This live block joins a plasma chamber's upper electrode to its RF feed, and passes 75 W of heat to the cooled rear cap through a ceramic plate.

Datum: the chamber's axis, on the ceramic's front face. Places are across / up.

- Bore 120; keep at least 3 from the wall.
- Behind: the ceramic, from 17 to 49 up. Earthed, vented M4 screws at ±37 / 27 and ±20 / 38 hold the block through alumina bushes (neck 8, flange 12 × 3).
- RF rod at 0 / 28: diameter 10, with two flats 8 apart where it enters, 3 deep, then an M6 stud 12 long with a nut. It must not turn as the nut is tightened.
- In front: a rib on two vented M5 screws at ±21 / 25, which enter 12. It covers the whole face, so nothing may stand proud. With its electrode it weighs 0.63 kg, centred 85 forward, which is 67 from the block's front face.
- The electrode's upper face passes below, at 16.5 up.
- Vacuum: no trapped air. Oxygen plasma. 120 a year.

The block has to conduct in two senses, so it is solid 6061 milled from flat bar, hard anodised but for its contacts with rib, rod and ceramic.

- **Outline:** an arc of radius 57, cut off at 17 and 49 up. It keeps 3 from the wall, covers the ceramic, and clears the electrode by 0.5, so the rib's joint alone sets the electrode's place.
- **Thickness 18:** five wells, 16 wide and 10.5 deep, sink the screw heads and the nut under the rib. A floor of 7.5 remains under the heads, and 4.5 between nut and rod.
- **Heat:** about 1,800 mm² is left between wells and threads, so 75 W costs less than 75 × 0.018 / (167 × 0.0018) = 4.5 K.
- **Rear slot, 8.1 wide and 3 deep:** it holds the rod's flats. It runs out at the underside, so air round the rod escapes.
- **Front slot, 3 wide and 1 deep:** it crosses all five wells and opens at both sides. Without it the rib would shut air in them. Air round the bushes' necks follows the M4 threads into the cap, and comes out through the vented screws into the wells.
- **M5 threads** go right through. The ceramic closes them behind, so they empty through the vented screws.

The part in OpenSCAD (millimetres):

```openscad
// Electrode carrier. Origin: the chamber's axis on its rear face.

$fn = 96;
eps = 0.01;

SIDES = [-1, 1];
CLEAR_M6 = 6.6;
BORE = 120;
ELECTRODE_T = 5;
UPPER_UNDER = 11.5;
UPPER_TOP = UPPER_UNDER + ELECTRODE_T;
DARK_SPACE = 3;  // too narrow for a glow
CARRIER_T = 18;
CARRIER_UNDER = UPPER_TOP + 0.5;
CARRIER_TOP = 49;
CARRIER_VENT = [32.5, 3, 1];
RIB_SCREWS = [for (s = SIDES) [s * 21, 25]];
STANDOFFS = [for (p = [[37, 27], [20, 38]], s = SIDES) [s * p[0], p[1]]];
BUSH_NECK = 8;
WELL_D = 16;
WELL_DEEP = 10.5;
FEED_UP = 28;
FEED_PLAY = 0.1;
FEED_FLATS = 8;
FEED_KEY = 3;

vent_up = CARRIER_VENT[0];
vent_w = CARRIER_VENT[1];
vent_deep = CARRIER_VENT[2];

// Holes through the carrier at points
module drill(points, d) {
    for (p = points)
        translate([p[0], p[1], -eps])
            cylinder(d = d, h = CARRIER_T + 2 * eps);
}

// Wells sunk into the front face at points
module wells(points) {
    for (p = points)
        translate([p[0], p[1], CARRIER_T - WELL_DEEP])
            cylinder(d = WELL_D, h = WELL_DEEP + eps);
}

// The flat outline, from under up to the top; its arc keeps a dark space from the wall.
module carrier_outline(under) {
    offset(r = 2) offset(delta = -2)
        intersection() {
            circle(r = BORE / 2 - DARK_SPACE, $fn = 360);
            translate([-BORE / 2, under])
                square([BORE, CARRIER_TOP - under]);
        }
}

module feed_slot() {
    hull()
        for (s = SIDES)
            translate([0, CARRIER_UNDER + s * (FEED_UP - CARRIER_UNDER + FEED_FLATS / 2)])
                circle(d = FEED_FLATS + FEED_PLAY);
}

module carrier() {
    // drawn flat with the rear face down, then stood up to face the front
    rotate([90, 0, 0])
        difference() {
            linear_extrude(CARRIER_T) carrier_outline(CARRIER_UNDER);
            wells([each STANDOFFS, [0, FEED_UP]]);
            drill(STANDOFFS, BUSH_NECK + 0.4);
            drill([[0, FEED_UP]], CLEAR_M6);
            drill(RIB_SCREWS, 5);  // M5 through
            // this slot keys the rod, and vents the room round it
            translate([0, 0, -eps])
                linear_extrude(FEED_KEY + eps) feed_slot();
            translate([0, vent_up, CARRIER_T])
                cube([BORE, vent_w, 2 * vent_deep], center = true);
        }
}

carrier();
```
